- One channel of an eight-channel pipette: carries the disposable tip and holds the piston's air.
- Datum: nozzle end, on the nozzle's axis. Tips need a cone 6.8 mm across at the end, widening 0.07 mm per mm for 13 mm.
- Nozzles stand in line at 9 mm pitch. Barrel axes lie 3.75 mm off that line, alternately in front and behind, so neighbours are 11.7 mm apart.
- The frame has 8 mm holes for the nozzles at 18.9 mm, saddles narrowing from 11.6 mm across at 23 mm to 11.1 mm at 51 mm, and a stop rib at 52 mm. A cushion, 5.7 mm off the nozzle line, pushes up at 23 mm with 5 N.
- The piston's seal suits a 9 mm bore. Its lip runs from 27.7 to 50 mm, its end down to 25 mm. 1200 µL needs constant volume per millimetre.
- Up to 40 N on one nozzle when loading tips.
- Sample vapour; autoclaved at 121 °C.
- 24,000 a year.

At 24,000 a year I mould the cylinder, in PVDF, which stands vapour and steam. The nozzle is eccentric to the barrel by 3.75 mm, so one part, turned round, serves both rows.

Neighbours 11.7 mm apart allow an 11.5 mm barrel. A 9 mm bore leaves walls of 1.25 mm, thinning to about 0.95 mm just below the mouth as the outside tapers with the saddle.

A moulded bore needs draft and would widen from 8.4 to 8.9 mm, changing the volume per millimetre by 12%. It is therefore fine-bored parallel to 9 mm from 25.8 mm up, beyond both ends of the lip's travel, and polished. The mouth flares to 9.5 mm to lead the seal in.

The mould parts at the barrel's shoulder, so neither cone nor bore has a parting line. The cushion presses on that shoulder and holds the barrel against the rib.

The airway is 2.9 mm wide at the nozzle end. It ends in a 1.3 mm port, because the wider hole would run past the edge of the bore's floor.

CAD program (build123d, mm):

```python
"""Cylinder. The core needs draft, so the bore is fine-bored parallel and polished"""

from math import radians, tan
from build123d import *

DRAFT = 1
LEAST_DRAFT = 0.6
STAGGER = 3.75
CONE_END, CONE_TAPER, CONE_LONG = 6.8, 0.07, 13
SHANK, AIRWAY, PORT = 7.9, 2.9, 1.3
BORE, BARREL, BARREL_Y, BORE_Y, BORED_Y, BARREL_TOP = 9, 11.5, 23, 24.5, 25.8, 52
CUT = Mode.SUBTRACT
UP = (Align.CENTER, Align.CENTER, Align.MIN)


def posts(places, d, z0, z1, mode=Mode.ADD, draft=DRAFT):
    """Feature: round bosses or holes that narrow from z0 to z1."""
    high = abs(z1 - z0)
    with Locations(*[Location((x, y, z0), (0 if z1 > z0 else 180, 0, 0)) for x, y in places]):
        if draft:
            Cone(d / 2, d / 2 - high * tan(radians(draft)), high, align=UP, mode=mode)
        else:
            Cylinder(d / 2, high, align=UP, mode=mode)


def holes(places, d, z0, z1):
    posts(places, d, z0, z1, CUT, 0)


def turned(*profile, start=0):
    """A solid of revolution about z from (diameter, height) corners; heights count from start."""
    with BuildPart() as solid:
        with BuildSketch(Plane.XZ):
            Polygon(*[(d / 2, z - start) for d, z in profile], align=None)
        revolve(axis=Axis.Z)
    return solid.part


def cylinder_blank():
    """As moulded, with a drafted bore."""
    with BuildPart() as blank:
        add(turned((0, 0), (CONE_END, 0), (CONE_END + CONE_TAPER * CONE_LONG, CONE_LONG), (SHANK, BARREL_Y), (0, BARREL_Y)))
        fillet(blank.edges().filter_by(GeomType.CIRCLE).sort_by(Axis.Z)[0], 0.4)
        posts([(0, STAGGER)], BARREL, BARREL_Y, BARREL_TOP, draft=LEAST_DRAFT)
        with Locations((0, STAGGER)):  # with a lead-in for the seal
            add(turned((0, BORE_Y), (BORE - 0.62, BORE_Y), (BORE - 0.12, BARREL_TOP - 1), (BORE + 0.5, BARREL_TOP), (0, BARREL_TOP)), mode=CUT)
        posts([(0, 0)], AIRWAY, 0, BARREL_Y - 1.2, CUT, LEAST_DRAFT)
        holes([(0, 0.3)], PORT, 0, BORE_Y)
    return blank.part


with BuildPart() as cylinder:
    add(cylinder_blank())
    holes([(0, STAGGER)], BORE, BORED_Y, BARREL_TOP)

result = cylinder.part
```
